- Place: the free lower end of a spline shaft that slides inside a carbon tube of 21 bore.
- Two jobs: keep a urethane buffer on the shaft, and carry a guide ring that centres the shaft's end in the tube.
- Datum: the shaft's end face. Shaft 13.6 across, with an M6 thread in its end.
- Buffer: ring 18 / 13 round the shaft, its lower face 4 above the datum. It pushes down with 5 kN when the shaft is pulled out to its limit.
- Guide ring: acetal, 20.8 / 17 and 5 wide, split by a 6 mm gap so that it can spring open.
- Below the datum, 4.8 mm is free in the closest position.
- 200 a year; no access once assembled.

A flat disc would leave the guide ring no room between buffer and shaft end. So I make a cup: a skirt reaches 4 mm up round the shaft, centred by a 13.62 bore, and the buffer stands on its rim.

The rim is 19 across, which clears the tube by 1 mm a side and supports the buffer out to its edge. Below it runs a groove of 17, 5.1 wide, so the ring floats by 0.1. A lower lip of 18 with a ramp lets the split ring snap on.

The weakest section is behind the groove: 5,000 N / (π/4 × (17² − 13.62²)) = 62 MPa. The floor is 4 thick and takes a countersunk M6, so nothing stands out below. That screw sees 249 MPa.

It is turned from 303 stainless, which cuts cleanly and needs no plating in the groove.

The model, in FreeCAD:

```python
"""Stop washer. Centres on the spline shaft, whose end is z = 0; z points down, away from the shaft. Its rim carries the buffer, and its groove the guide ring."""

import FreeCAD as App
import Part
from FreeCAD import Vector

CLEARANCE = {3: 3.4, 4: 4.5, 5: 5.5, 6: 6.6, 8: 9, 10: 11, 12: 13, 16: 17.5}
LEAD_IN = 0.5
PILOT_PLAY = 0.02
SPLINE_D = 13.6
STOP_WASHER_D, STOP_WASHER_T, STOP_WASHER_RECESS, STOP_WASHER_LIP_D, STOP_WASHER_LIP = 19, 4, 4, 18, 1.2
GUIDE_BORE = 17
GUIDE_L = 5
GUIDE_FLOAT = 0.1


def spin(points):
    """Revolves a half section, given as (diameter, z), about z."""
    corners = [Vector(d / 2, 0, z) for d, z in points]
    face = Part.Face(Part.makePolygon(corners + corners[:1]))
    return face.revolve(Vector(0, 0, 0), Vector(0, 0, 1), 360)


def barrel(diameter, start, end):
    """Cylinder along z."""
    return Part.makeCylinder(diameter / 2, abs(end - start), Vector(0, 0, min(start, end)))


def lead_in(diameter, z, size=LEAD_IN):
    return Part.makeCone(diameter / 2 + size, diameter / 2, size, Vector(0, 0, z))


def countersink(size, depth, z):
    hole = barrel(CLEARANCE[size], z, z - depth)
    radius = 1.12 * size
    sink = radius - CLEARANCE[size] / 2
    head = Part.makeCone(radius, radius - sink, sink, Vector(0, 0, z), Vector(0, 0, -1))
    return hole.fuse(head)


GUIDE_FROM = STOP_WASHER_T - STOP_WASHER_LIP
GUIDE_TO, STOP_WASHER_SEAT_D = GUIDE_FROM - GUIDE_L - GUIDE_FLOAT, SPLINE_D + PILOT_PLAY
STOP_WASHER_RAMP = [(GUIDE_BORE - 0.4, STOP_WASHER_T), (STOP_WASHER_LIP_D, GUIDE_FROM + 0.4), (STOP_WASHER_LIP_D, GUIDE_FROM)]

washer = spin([(0, STOP_WASHER_T), *STOP_WASHER_RAMP, (GUIDE_BORE, GUIDE_FROM), (GUIDE_BORE, GUIDE_TO), (STOP_WASHER_D, GUIDE_TO),
               (STOP_WASHER_D, -STOP_WASHER_RECESS), (0, -STOP_WASHER_RECESS)])
washer = washer.cut(barrel(STOP_WASHER_SEAT_D, 0, -STOP_WASHER_RECESS))
washer = washer.cut(lead_in(STOP_WASHER_SEAT_D, -STOP_WASHER_RECESS))
washer = washer.cut(countersink(6, STOP_WASHER_T, STOP_WASHER_T))

result = washer.removeSplitter()
Part.show(result)
```
